- Cover for the fill opening of an outdoor feed bin. Rain must stay out, and a driver lifts it by a linkage from the ground, so weight counts.
- Datum: opening's axis and the rim it rests on (height 0); x points to the hinge.
- The rim is 550 mm across inside. Its neck widens to a radius of 292 outside at 62 mm below the rim.
- A flat hinge channel, 193 wide, lies on top, with 8 mm bolts at x = 120 and 190, 60 to each side.
- Hinge arms stand 97 mm to each side, from x = 307 outward. They carry the lid on a pin at x = 275, 20 above the rim, and turn 4° against it as it slides.
- Opposite, a lock bracket bolts to the outside at x = −314, with two bolts 13 to each side, 42 below the rim. Their heads, 5 mm high, lie inside the skirt.
- It slides about 10 mm toward the hinge before lifting.
- Gusts suck at it with 1 kPa.
- Yearly need: 1,000.

A shallow round pan does the job: a flat top that rests on the rim and a skirt that sheds rain outside the neck. I spin it from 1 mm galvanised DX51D. At that thickness it weighs about 3.2 kg (0.41 m² of sheet), which keeps the driver's pull low. Gusts lift it with about 310 N (1 kPa × 0.31 m²), which hinge and lock share.

The skirt's inside radius is 313. When the lid slides 10 mm, the skirt opposite the hinge comes in to 303 and the lock bolts' heads inside it to 297. Both still clear the neck's 292. Its outside, 314, meets the lock bracket. At the hinge arms the round edge has already fallen back to x = 299, 8 mm clear of them. The arms move with the lid, but their 4° turn brings them 6 mm nearer to the skirt's lower edge (85 mm × sin 4°), so 2.5 mm remain.

The skirt hangs 65 mm below the rim and leaves room for the lock's two bolts. A sloped shoulder with 10 mm bends joins it to the top. That is easy to spin and stiffens the thin edge.

The model, in CadQuery:

```python
"""Lid. Heights are from the ground under the bin: the rim, the brief's height 0, is at LID_Z - SHELL_T = 4854."""

import cadquery as cq

SHELL_T = 1
HOLE_D = 9
LID_Z, LID_FLAT_R, LID_R, LID_SHOULDER, LID_H, LID_BEND = 4855, 294, 314, 22, 66, 10
CHANNEL_BOLT_X = (120, 190)
CHANNEL_BOLT_Y = 60
LOCK_BOLT_Y = 13
LOCK_BOLT_Z = LID_Z - 43
CHANNEL_BOLTS = [(x, y) for x in CHANNEL_BOLT_X for y in (CHANNEL_BOLT_Y, -CHANNEL_BOLT_Y)]
LOCK_BOLTS = [(y, 0) for y in (LOCK_BOLT_Y, -LOCK_BOLT_Y)]


def section(points, t, r):
    """Sheet t thick on the left of a line through points, bent to the inside radius r."""
    points = [cq.Vector(*p) for p in points]
    ways = [(b - a).normalized() for a, b in zip(points, points[1:])]
    left = [cq.Vector(0, 0, t).cross(w) for w in ways]
    inner, outer = [], []
    for corner, u, v, m, n in zip(points[1:], ways, ways[1:], left, left[1:]):
        setback = r * (v - u).Length / (v + u).Length
        a, b = corner - u * setback, corner + v * setback
        inner.append((a, b))
        outer.append((b + n, a + m))

    start, end = points[0] + left[0], points[-1] + left[-1]
    sketch = cq.Workplane("XZ").moveTo(points[0].x, points[0].y)
    for a, b in inner:
        sketch = sketch.lineTo(a.x, a.y).tangentArcPoint((b.x, b.y), relative=False)
    sketch = sketch.lineTo(points[-1].x, points[-1].y).lineTo(end.x, end.y)
    for a, b in reversed(outer):
        sketch = sketch.lineTo(a.x, a.y).tangentArcPoint((b.x, b.y), relative=False)
    return sketch.lineTo(start.x, start.y).close()


LID = [(0, LID_Z - SHELL_T), (LID_FLAT_R, LID_Z - SHELL_T), (LID_R - SHELL_T, LID_Z - LID_SHOULDER), (LID_R - SHELL_T, LID_Z - LID_H)]

channel_holes = (
    cq.Workplane("XY", origin=(0, 0, LID_Z))
    .pushPoints(CHANNEL_BOLTS)
    .circle(HOLE_D / 2)
    .extrude(4, both=True)
)
lock_holes = (
    cq.Workplane("YZ", origin=(-LID_R, 0, LOCK_BOLT_Z))
    .pushPoints(LOCK_BOLTS)
    .circle(HOLE_D / 2)
    .extrude(4, both=True)
)

result = (
    section(LID, SHELL_T, LID_BEND)
    .revolve(360, (0, 0, 0), (0, 1, 0))
    .cut(channel_holes)
    .cut(lock_holes)
)
```
